At the top of a robot's round tank, four brackets hold the housing's upper edge and the cover. That makes 800 a year.

Radii are from the tank's axis, heights from the steel tab on which the bracket stands.
- Foot: an M4 screw at radius 128 mm goes down through the tab into the tank's rim. A 2.5 mm pin at radius 137 mm stands 9 mm out of the tab.
- Housing: inner radius 149 mm. An M4 screw comes in radially at height 116.6 mm and needs a thread; nobody can reach behind it.
- Cover: fixed by an M4 screw from above at radius 117 mm, into a 25 mm press-in standoff with a 7.1 mm shank. The standoff's top must be at height 166.6 mm.

The foot's screw is driven from above with the standoff already in place. A push on the housing puts 75 N on the bracket along the wall, at the housing screw. Occasional drips of disinfectant.

Foot, wall and cover seat lie one above the other, so a C bent from one strip joins them. It is 3.42 mm mild steel, 26 mm wide, laser-cut, bent twice and zinc plated.

The push along the wall bends the upright on edge: 75 x 116.6 = 8,745 N mm on 385 mm³, or 23 MPa. The foot bears more, for the same moment twists it between upright and screw: 8,745 / (0.305 x 26 x 3.42²) = 94 MPa in shear. Mild steel S235 yields in shear at about 136 MPa, so the foot holds, with local peaks at the pin's hole.

The upright's flat face lies 148.4 mm from the axis, so that its two edges just meet the housing's 149 mm radius. A self-clinching nut in it takes the housing's screw. The upper flange's underside is at height 141.6 mm, which brings the 25 mm standoff to the cover's level.

The flange would hide the foot's screw, so it has an 8 mm hole straight above. The M4 button head, 7.6 mm across, and its key both pass it. Between this hole and the standoff 3.4 mm of steel remain. In the foot a 2.6 mm hole over the pin stops the bracket from turning.

CAD program (FreeCAD, mm):

```python
"""Crown bracket. x is the radius from the tank's axis; z = 0 is the floor under the robot, and the tab's top, from which the brief counts heights, lies at z = 848.42."""

import math
import FreeCAD as App
import Part
from FreeCAD import Vector

GAUGE_10 = 3.42
CLEARANCE = {3: 3.4, 4: 4.5, 6: 6.6, 8: 9}  # holes for metric screws
CLINCH_HOLE = 5.4
PIN_HOLE = 2.6
WALL = 3
SKIRT_Z1 = 548
HOUSING_R, HOUSING_Z0, HOUSING_Z1 = 152, 550, 1013
FOAM_GAP = HOUSING_Z0 - SKIRT_Z1
HOUSING_SCREW_ZS = (580, 780, 965)
COVER_SEAT = HOUSING_Z1 + FOAM_GAP
COVER_SCREW_R = 117
COVER_STANDOFF = 25
STRAP_W = 26
STRAP_TAB = 118
CROWN_TAB, CROWN_TOP, CROWN_PIN_R, CROWN_ACCESS = 110, COVER_SEAT - COVER_STANDOFF + GAUGE_10, 137, 8
TANK_TOP = 835
LID_T = 10
LID_SCREW_R = 128
LID_Z = TANK_TOP
LID_TOP = LID_Z + LID_T
CLINCH_STANDOFF_D = 7.1


def bent(blank, r, radius):
    """Rounds the two bend edges that run along y at x = r."""
    edges = [e for e in blank.Edges if abs(e.CenterOfMass.x - r) < 1e-4 and abs(e.CenterOfMass.y) < 1e-4]
    return blank.makeFillet(radius, edges)


def hole(d, place, way=Vector(0, 0, 1), depth=20):
    """A cutter for a hole through the place, as deep to either side."""
    return Part.makeCylinder(d / 2, 2 * depth, place - way * depth, way)


def chord(r, width):
    """How far from the axis a flat of that width touches a round wall from inside."""
    return math.sqrt(r * r - width * width / 4)


STRAP_R = chord(HOUSING_R - WALL, STRAP_W)
CROWN_BRACKET = [
    (STRAP_TAB, LID_TOP + GAUGE_10),
    (STRAP_R, LID_TOP + GAUGE_10),
    (STRAP_R, CROWN_TOP),
    (CROWN_TAB, CROWN_TOP),
    (CROWN_TAB, CROWN_TOP - GAUGE_10),
    (STRAP_R - GAUGE_10, CROWN_TOP - GAUGE_10),
    (STRAP_R - GAUGE_10, LID_TOP + 2 * GAUGE_10),
    (STRAP_TAB, LID_TOP + 2 * GAUGE_10),
]

points = [Vector(x, -STRAP_W / 2, z) for x, z in CROWN_BRACKET]
bracket = Part.Face(Part.makePolygon(points + points[:1])).extrude(Vector(0, STRAP_W, 0))

# an inner bend radius of one thickness
bracket = bent(bracket, STRAP_R, 2 * GAUGE_10)
bracket = bent(bracket, STRAP_R - GAUGE_10, GAUGE_10)

# the four free corners
tips = [e for e in bracket.Edges if abs(e.Length - GAUGE_10) < 1e-4]
bracket = bracket.makeFillet(3, tips)

bracket = bracket.cut([
    hole(CLEARANCE[4], Vector(LID_SCREW_R, 0, LID_TOP)),
    hole(CROWN_ACCESS, Vector(LID_SCREW_R, 0, CROWN_TOP)),  # for the driver
    hole(PIN_HOLE, Vector(CROWN_PIN_R, 0, LID_TOP)),
    hole(CLINCH_STANDOFF_D, Vector(COVER_SCREW_R, 0, CROWN_TOP)),
    hole(CLINCH_HOLE, Vector(STRAP_R, 0, HOUSING_SCREW_ZS[-1]), Vector(1, 0, 0)),
])

result = bracket
Part.show(result)
```
